Endless track for one side of a 59 kg robot that climbs stairs.

- Runs on two pneumatic tyres, 220 mm across and 62 mm wide, with shoulders rounded by 14 mm. Axles 392 mm apart.
- A fixed skid, 16 mm thick on the tyres' mid-plane, lifts the middle of the upper run by 8 mm.
- The tyre drives by friction: 300 N in each run at rest, about 520 N in the tight run at peak torque.
- It must stay on when the robot turns on the spot on concrete, with about 115 N sideways at each wheel.
- Must grip stair edges 333 mm apart.
- Room: 43 mm either side of the mid-plane, 25 mm outward from the tyre's surface, and nothing nearer than 60 mm to an axle.
- Mud, grit, rain, oil traces.
- 300 a year.

Friction drive needs a belt that does not stretch, so natural rubber is moulded round an endless woven aramid ply, 75 mm wide and 1.5 mm thick. The belt is 5 mm thick and 78 mm wide.

Outside stand 36 cleats, one every 41 mm, so a stair edge soon meets one. They are 13 mm high and taper from 9 to 5 mm for a strong root.

Inside, lugs 34 mm high and 7.5 mm thick stand along both edges, with 0.5 mm to the tyre on each side. A small gusset stiffens each root and fits under the tyre's rounded shoulder. Sideways load on the lugs is the point to test.

The mould opens across the belt's width. Cleats run straight through in that direction. The lugs alternate between the edges, 18 on each, so that none stands opposite another and the tool can reach past one edge to form the lugs of the other.

The model, in build123d:

```python
"""Track."""

import math
from functools import cache
from build123d import *

X, Y, Z = Vector(1, 0, 0), Vector(0, 1, 0), Vector(0, 0, 1)
CUT = Mode.SUBTRACT
AXLE_X = 196
TYRE_D = 220
TRACK_W, TRACK_T, TRACK_HUMP = 78, 5, 8
CLEATS, CLEAT_H, CLEAT_FOOT, CLEAT_TIP = 36, 13, 9, 5
LUG_W, LUG_H, LUG_T, LUG_GUSSET = 26, 34, 7.5, (18, 9, 7)
CARCASS_W, CARCASS_AT = 75, (1.5, 3)  # the ply of cord, from the belt's inner face; one edge stands on the mould's floor
HUMP_R = (AXLE_X ** 2 + TRACK_HUMP ** 2) / (2 * TRACK_HUMP) + TYRE_D / 2
AXES = {"X": X, "Y": Y, "Z": Z}


def both(half, middle=0):
    return middle - half, middle + half


def across(axis, at):
    """The sketch plane square to an axis; its coordinates are the other two, in the order x, y, z."""
    return {"X": Plane.YZ.offset(at), "Y": Plane.XZ.offset(-at), "Z": Plane.XY.offset(at)}[axis]


def outline(*corners):
    """A polygon through (x, y) or, rounded, (x, y, radius)."""
    ends, edges = [], []
    for before, here, after in zip(corners[-1:] + corners[:-1], corners, corners[1:] + corners[:1]):
        p, r = Vector(here[:2]), here[2] if len(here) > 2 else 0
        a, b = (Vector(before[:2]) - p).normalized(), (Vector(after[:2]) - p).normalized()
        half = math.radians(a.get_angle(b)) / 2
        ends.append((p + a * r / math.tan(half), p + b * r / math.tan(half)))
        if r:
            edges.append(Edge.make_three_point_arc(ends[-1][0], p + (a + b).normalized() * r * (1 / math.sin(half) - 1), ends[-1][1]))
    edges += [Edge.make_line(p[1], q[0]) for p, q in zip(ends, ends[1:] + ends[:1]) if (p[1] - q[0]).length > 1e-6]
    face = Face(Wire(edges))
    return face if face.normal_at().Z > 0 else -face


def slab(face, axis, span, mode=Mode.ADD):
    """Extrudes an outline along an axis, from one coordinate to another."""
    extrude(across(axis, min(span)) * face, abs(span[1] - span[0]), dir=AXES[axis], mode=mode)


def bearing_of(v):
    return math.degrees(math.atan2(v.Y, v.X))


def track_line(out=0):
    """The belt's inner face, or a line so far outside it: a lower run, two wheels and the humped upper run."""
    r, centre = TYRE_D / 2 + out, Vector(0, TYRE_D / 2 + TRACK_HUMP - HUMP_R)
    top = [Vector(x, 0) + (Vector(x, 0) - centre).normalized() * r for x in both(AXLE_X)]
    return Wire([Edge.make_line((-AXLE_X, -r), (AXLE_X, -r)), Edge.make_three_point_arc((AXLE_X, -r), (AXLE_X + r, 0), top[1]), Edge.make_three_point_arc(top[1], (0, r + TRACK_HUMP), top[0]), Edge.make_three_point_arc(top[0], (-AXLE_X - r, 0), (-AXLE_X, -r))])


@cache
def cleat_places():
    """A place on the belt's inner face for each cleat, with y pointing into the loop."""
    line = track_line()
    return [Location(line @ t, bearing_of(line % t)) for t in [(k + 0.2) / CLEATS for k in range(CLEATS)]]


def guide_lug(span):
    """A tongue that keeps the belt on the tyre."""
    with BuildPart() as lug:
        slab(outline((-LUG_W / 2, -2), (LUG_W / 2, -2), (LUG_W / 2 - 2, LUG_H, 8), (2 - LUG_W / 2, LUG_H, 8)), "Z", span)
    return lug.part


def lug_gusset(side):
    """It stiffens a lug's root, under the tyre's shoulder."""
    (wide, high, long), face = LUG_GUSSET, side * (TRACK_W / 2 - LUG_T)
    with BuildPart() as gusset:
        slab(outline((-2, face), (high, face), (0, face - side * long), (-2, face - side * long)), "X", both(wide / 2))
    return gusset.part


def make_track_carcass():
    with BuildPart() as carcass:
        slab(Face(track_line(CARCASS_AT[1]), [track_line(CARCASS_AT[0])]), "Z", (-TRACK_W / 2, CARCASS_W - TRACK_W / 2))
    return carcass.part


@cache
def make_track():
    half, tip = TRACK_W / 2, -TRACK_T - CLEAT_H
    cleat = Solid.extrude(Pos(0, 0, -half) * outline((-CLEAT_FOOT / 2, -TRACK_T + 1), (-CLEAT_TIP / 2, tip), (CLEAT_TIP / 2, tip), (CLEAT_FOOT / 2, -TRACK_T + 1)), Z * TRACK_W)
    lugs = {s: guide_lug((s * half, s * (half - LUG_T))) + lug_gusset(s) for s in (1, -1)}
    carcass = make_track_carcass()
    with BuildPart() as track:
        slab(Face(track_line(TRACK_T), [track_line()]), "Z", both(half))
        with Locations(*cleat_places()):
            add(cleat)
        with Locations(*cleat_places()[0::2]):
            add(lugs[1])
        with Locations(*cleat_places()[1::2]):  # staggered, so that the mould opens straight
            add(lugs[-1])
        add(carcass, mode=CUT)
    return track.part


result = make_track()
```
